Front end housing of a stepper motor. It carries the front bearing, centres the stator and bolts the motor to a machine. Datum: mounting face z = 0 on the shaft axis, z forward.

- Machine: 60 square flange, four 5 mm holes on a 50 square, M4 screws from behind; pilot 36 h8, 1.6 high.
- Stator: face at z = -11.5, honed bore 36.6, outline 60 square with corners cut back 10 each way.
- Coil heads: ring from 40.2 bore to 54.4 across flats, 6 mm forward of the stator face.
- Bearing: 26 across, z = -10.75 to -2.75, with a 0.6 shim ahead of it.
- Shaft: 10 across up to z = -2.25, then 8.
- Four M3 tie screws from the front at (26.5, 17) and quarter turns, heads 5.6 × 2.4, clear of the machine.

Loads: 111 N radial and 62 N forward at the bearing, 3 N m to the flange, 100 °C. We need 20,000 a year.

Bearing, stator and pilot must share one axis, while the rest is a hollow shape needed 20,000 times. I die-cast it in A380, with 1.5 to 3 degrees of draft, and leave stock for the lathe on the faces that locate.

The 26.01 bearing seat and a 36.59 spigot, 1.5 long, are turned in one setting, so the bearing runs true to the stator bore. The pilot is turned from the other side.

The flange is 7 thick. Behind it the body repeats the stator's cut-back corners, which leaves room for the M4 heads. A ring-shaped pocket 7 deep clears the coil heads by 1.0 ahead and by at least 0.36 round the outside. The seat's floor lies at z = -2.15, so 3.75 of metal stands between it and the pilot's end to take the forward push.

Open notches sink the tie screws' seats 3.4 below the mounting face, which puts the 2.4 heads 1.0 under it. The shaft hole is 11.

CAD program (CadQuery, mm):

```python
"""Front bell. z = 0 is the mounting face."""

import math
import cadquery as cq

FRAME = 60.0
RECESS, RECESS_R, LOBE_R = 10.0, 4.0, 2.0
FLANGE_T, FLANGE_R = 7.0, 3.5
MOUNT_PITCH, MOUNT_D, MOUNT_MOUTH, FLANGE_BLEND = 50.0, 5.0, 5.8, 0.6
PILOT_D, PILOT_H = 36.0, 1.6
SCREW_OUT, SCREW_SIDE = 26.5, 17.0  # four tie screws, one in every other lobe
NOTCH_W = 6.6  # open pocket round a screw head
TIE_SEAT = 3.4
M3_CLEAR = 3.4
SHEET_T, STATOR_SHEETS = 0.5, 126  # the stator's steel sheets, stacked to height within half a sheet
FRONT_L = 11.5
STACK_L = STATOR_SHEETS * SHEET_T
STACK_FRONT = -FRONT_L
STACK_MID = STACK_FRONT - STACK_L / 2
POLES = 8
BORE_D = 36.6
YOKE_IN = 26.9
YOKE_R = 10.0
BEARING_D = 26.0
BEARING_W = 8.0
SHOULDER_SPAN = 64.5
SEAT_D = BEARING_D + 0.01
SHIM = (25.8, 19.1, 0.6)  # DIN 988, one or two rings picked from 0.1 to 1.1 to set the gap for the wave washer behind the motor's rear bearing
FRONT_BEARING = STACK_MID + SHOULDER_SPAN / 2
FRONT_FLOOR = FRONT_BEARING + BEARING_W + SHIM[2]
STOCK = 0.4  # left on the castings for the lathe
DRAFT_OUT, DRAFT_IN = 1.5, 3.0
SPIGOT_D, SPIGOT_H, SPIGOT_CLEAR = BORE_D - 0.01, 1.5, 0.2  # centres in the stator's honed bore
POCKET_FLATS, FRONT_POCKET = 55.8, 7.0  # room for the coil heads
SHAFT_HOLE, LEAD_IN = 11.0, 0.4
FRONT_PARTING = -FLANGE_T / 2


def polar(r, degrees):
    return r * math.cos(math.radians(degrees)), r * math.sin(math.radians(degrees))


def turned(point, degrees):
    return polar(math.hypot(*point[:2]), math.degrees(math.atan2(point[1], point[0])) + degrees)


def slope(height, degrees):
    return height * math.tan(math.radians(degrees))


def quarters(point):
    return [turned(point, 90 * k) for k in range(4)]


POLE_ANGLE = 360 / POLES
TIE_PLACES = quarters((SCREW_OUT, SCREW_SIDE))
MOUNT_PLACES = quarters((MOUNT_PITCH / 2, MOUNT_PITCH / 2))
FRONT_INNER_SIDE = cq.Location((0, 0, STACK_FRONT), (180, 0, 0))


def body_outline(inset=0.0):
    """The square with four recessed corners."""
    half = FRAME / 2 - inset
    edge = FRAME / 2 - RECESS - inset
    points = [
        (half, -edge), (half, edge), (edge, edge),
        (edge, half), (-edge, half), (-edge, edge),
        (-half, edge), (-half, -edge), (-edge, -edge),
        (-edge, -half), (edge, -half), (edge, -edge),
        (half, -edge),
    ]
    lobes = ">X or <X or >Y or <Y"
    return (
        cq.Sketch()
        .polygon(points)
        .vertices(cq.selectors.BoxSelector((-edge - 0.1, -edge - 0.1, -1), (edge + 0.1, edge + 0.1, 1)))
        .fillet(RECESS_R + inset)
        .reset()
        .vertices(lobes)
        .fillet(LOBE_R - inset)
        .reset()
    )


def drafted_body(bottom):
    """The body from the parting plane down, narrowing by its draft."""
    height = FRONT_PARTING - bottom
    return (
        cq.Workplane("XY", origin=(0, 0, FRONT_PARTING))
        .placeSketch(
            body_outline(),
            body_outline(slope(height, DRAFT_OUT)).moved(cq.Location(cq.Vector(0, 0, -height))),
        )
        .loft(ruled=True)
    )


def octagon(flats):
    return (
        cq.Sketch()
        .regularPolygon(flats / 2 / math.cos(math.radians(POLE_ANGLE / 2)), POLES, POLE_ANGLE / 2)
        .vertices()
        .fillet(YOKE_R + flats / 2 - YOKE_IN)
        .reset()
    )


def head_notch(width, reach=10.0):
    """A pocket round a screw head, open toward +x."""
    return (
        cq.Workplane("XY", origin=(SCREW_OUT + reach / 2, SCREW_SIDE, STOCK))
        .slot2D(reach + width, width)
        .extrude(-TIE_SEAT - STOCK, taper=DRAFT_IN)
        .faces("<Z")
        .edges()
        .fillet(0.5)
    )


def coil_pocket(depth):
    """The cast ring-shaped room round the bearing boss, from a stator face at z = 0 down."""
    boss = SPIGOT_D / 2 + STOCK / 2
    height = depth + SPIGOT_H + STOCK
    return (
        cq.Workplane("XY", origin=(0, 0, STOCK))
        .placeSketch(octagon(POCKET_FLATS))
        .extrude(-depth - STOCK, taper=DRAFT_IN)
        .cut(
            cq.Workplane(
                obj=cq.Solid.makeCone(boss + slope(height, DRAFT_OUT), boss, height, cq.Vector(0, 0, -depth))
            )
        )
        .faces("<Z")
        .edges()
        .fillet(0.8)
    )


def bearing_boss(floor):
    """The cast boss, above a stator face at z = 0, and the core that hollows it down to the floor."""
    top, boss = SPIGOT_H + STOCK, SPIGOT_D / 2 + STOCK / 2
    proud = cq.Workplane(
        obj=cq.Solid.makeCone(boss + slope(SPIGOT_H, DRAFT_OUT), boss, SPIGOT_H, cq.Vector(0, 0, STOCK))
    )
    core = (
        cq.Workplane("XY", origin=(0, 0, top))
        .circle(SEAT_D / 2 - STOCK / 2)
        .extrude(floor + STOCK - top, taper=DRAFT_IN)
        .faces("<Z")
        .edges()
        .fillet(0.8)
    )
    return proud, core


def turned_away(floor):
    """What the lathe takes off a bell's inner side: stator face (z = 0), spigot, bearing seat and shaft hole."""
    seat, spigot, top = SEAT_D / 2, SPIGOT_D / 2, SPIGOT_H
    return (
        cq.Workplane("XZ")
        .polyline([
            (0, floor - 6), (SHAFT_HOLE / 2, floor - 6), (SHAFT_HOLE / 2, floor), (seat, floor), (seat, top - LEAD_IN), (seat + LEAD_IN, top),
            (spigot - LEAD_IN, top), (spigot, top - LEAD_IN), (spigot, -SPIGOT_CLEAR), (spigot + 1, -SPIGOT_CLEAR), (spigot + 1, 0),
            (FRAME, 0), (FRAME, top + 1), (0, top + 1),
        ])
        .close()
        .revolve(360, (0, 0, 0), (0, 1, 0))
    )


def flange_blends():
    """The fillet in each corner recess, where the body meets the back of the flange."""
    plate = cq.Workplane("XY", origin=(0, 0, -FLANGE_T)).box(2 * FRAME, 2 * FRAME, 1, centered=(True, True, False))
    limits = (
        cq.Workplane("XY", origin=(0, 0, -FLANGE_T))
        .rect(FRAME - FLANGE_BLEND, FRAME - FLANGE_BLEND)
        .extrude(-2 * FLANGE_BLEND, taper=DRAFT_IN)
    )
    return (
        drafted_body(STACK_FRONT)
        .union(plate)
        .edges(
            cq.selectors.BoxSelector(
                (-FRAME / 2, -FRAME / 2, -FLANGE_T - 0.1), (FRAME / 2, FRAME / 2, -FLANGE_T + 0.1)
            )
        )
        .fillet(FLANGE_BLEND)
        .intersect(limits)
    )


def on_inner_side(part):
    return cq.Workplane(obj=part.val().moved(FRONT_INNER_SIDE))


def front_bell_casting():
    parting = cq.Workplane("XY", origin=(0, 0, FRONT_PARTING))
    boss, core = bearing_boss(STACK_FRONT - FRONT_FLOOR)
    flange = cq.Sketch().rect(FRAME, FRAME).vertices().fillet(FLANGE_R).reset()
    bell = (
        parting.placeSketch(flange)
        .extrude(STOCK - FRONT_PARTING, taper=DRAFT_OUT)
        .union(
            cq.Workplane("XY", origin=(0, 0, FRONT_PARTING))
            .placeSketch(flange)
            .extrude(-FLANGE_T - FRONT_PARTING, taper=DRAFT_OUT)
        )
        .union(drafted_body(STACK_FRONT - STOCK))
        .union(flange_blends())
    )
    for x, y in MOUNT_PLACES:
        mouth = cq.Solid.makeCone(
            MOUNT_MOUTH / 2, MOUNT_D - MOUNT_MOUTH / 2, MOUNT_MOUTH - MOUNT_D, cq.Vector(x, y, -FLANGE_T)
        )
        bell = bell.cut(cq.Workplane(obj=mouth))
    bell = bell.union(
        cq.Workplane("XY", origin=(0, 0, STOCK)).circle(PILOT_D / 2 + STOCK).extrude(PILOT_H, taper=DRAFT_IN)
    )
    notch = head_notch(NOTCH_W + 0.4)
    for k in range(4):
        bell = bell.cut(notch.rotate((0, 0, 0), (0, 0, 1), 90 * k))
    return (
        bell.union(on_inner_side(boss))
        .cut(on_inner_side(coil_pocket(FRONT_POCKET)))
        .cut(on_inner_side(core))
    )


# mounting face and pilot
face_cut = (
    cq.Workplane("XZ")
    .polyline([
        (0, PILOT_H), (PILOT_D / 2 - LEAD_IN, PILOT_H), (PILOT_D / 2, PILOT_H - LEAD_IN), (PILOT_D / 2, 0), (FRAME, 0),
        (FRAME, PILOT_H + 1), (0, PILOT_H + 1),
    ])
    .close()
    .revolve(360, (0, 0, 0), (0, 1, 0))
)

bell = (
    front_bell_casting()
    .cut(on_inner_side(turned_away(STACK_FRONT - FRONT_FLOOR)))
    .cut(face_cut)
    .copyWorkplane(cq.Workplane("XY"))
    .pushPoints(MOUNT_PLACES)
    .hole(MOUNT_D, FLANGE_T)
    .copyWorkplane(cq.Workplane("XY"))
    .pushPoints(TIE_PLACES)
    .hole(M3_CLEAR)
)

result = bell
```
